A square tube, 18 mm, lies in an open notch of a plastic frame. Your piece closes that notch and carries a small circuit board. Take as datum the tube's axis where it leaves the frame's outer face.

The frame offers a flat seat 32.6 mm wide, level 9.15 from the axis, with pilot holes for 2.2 x 9.5 tapping screws, 12.4 either side and 11 inboard. A motor beside the tube ends 26.5 inboard, so stay clear of it.

The board is 30 x 23 mm. Its two screw holes, for 2.2 x 6.5 tapping screws, come 11.8 either side and 21.8 inboard; it can also rest on bare spots 13.5 either side and 7 inboard. It must clear the frame screws' heads, which are 1.8 high.

A knock on the tube's far end lifts it against your piece with 115 N. Indoor air, 45 pieces a year.

The lift of 115 N decides the plate. Its two screws take 57 N each, 12.4 mm from the middle, while the tube presses over 18 mm. That makes about 450 N mm at mid-width. On a section of 20 x 3 mm, with a modulus of 30 mm³, it is 15 MPa, which PA12 bears easily.

The plate is 32 mm wide and runs from 5 to 25 mm inboard, which keeps it 1.5 mm off the motor. It sits 0.15 mm above the tube, so it closes the notch without clamping the tube out of line.

Two 5 mm posts with 1.7 mm pilots hold the board, and two slim 2.4 mm pegs support its other edge where a plug is pushed in. All four stand 4.5 mm high, well over the screw heads. Posts and plate come out as one piece in powder printing, posts up, without a mould.

The model, in build123d:

```python
"""Bracket. Shuts the notch over the tube, and carries the circuit board (DRIVER in the names below).

z = 0 is the frame's seat, 9.15 from the tube's axis, and z points away from the tube; y = 0 is the frame's outer face, and inboard is -y.
"""

from build123d import *

BRACKET_W = 32
BRACKET_T = 3
BRACKET_L = 20
BRACKET_BACK = 5
BRACKET_SCREW_Y = 12.4
BRACKET_SCREW_BACK = 11
POST_H = 4.5
POST_D = 5
DRIVER_BACK = 13.5
DRIVER_HOLES, DRIVER_RESTS, REST_D = [(-11.8, -8.3), (11.8, -8.3)], [(-13.5, 6.5), (13.5, 6.5)], 2.4
UP = (Align.CENTER, Align.CENTER, Align.MIN)
TAPPING = {2.2: (4.2, 1.8, 1.7, 2.4), 2.9: (5.5, 2.4, 2.3, 3.2), 3.5: (6.6, 2.9, 2.8, 3.8)}  # head, its height, pilot, clearance
BRACKET_SCREWS = [Pos(s * BRACKET_SCREW_Y, -BRACKET_SCREW_BACK, BRACKET_T) for s in (-1, 1)]

with BuildPart() as part:
    with BuildSketch():
        with Locations((0, -BRACKET_BACK)):
            RectangleRounded(BRACKET_W, BRACKET_L, 2, align=(Align.CENTER, Align.MAX))
    extrude(amount=BRACKET_T)
    with Locations(*[(x, y - DRIVER_BACK, 0) for x, y in DRIVER_HOLES]):
        Cylinder(POST_D / 2, BRACKET_T + POST_H, align=UP)
        Cylinder(TAPPING[2.2][2] / 2, BRACKET_T + POST_H, align=UP, mode=Mode.SUBTRACT)
    with Locations(*[(x, y - DRIVER_BACK, 0) for x, y in DRIVER_RESTS]):
        Cylinder(REST_D / 2, BRACKET_T + POST_H, align=UP)
    with Locations(*BRACKET_SCREWS):
        Hole(TAPPING[2.2][3] / 2, BRACKET_T)

result = part.part
```
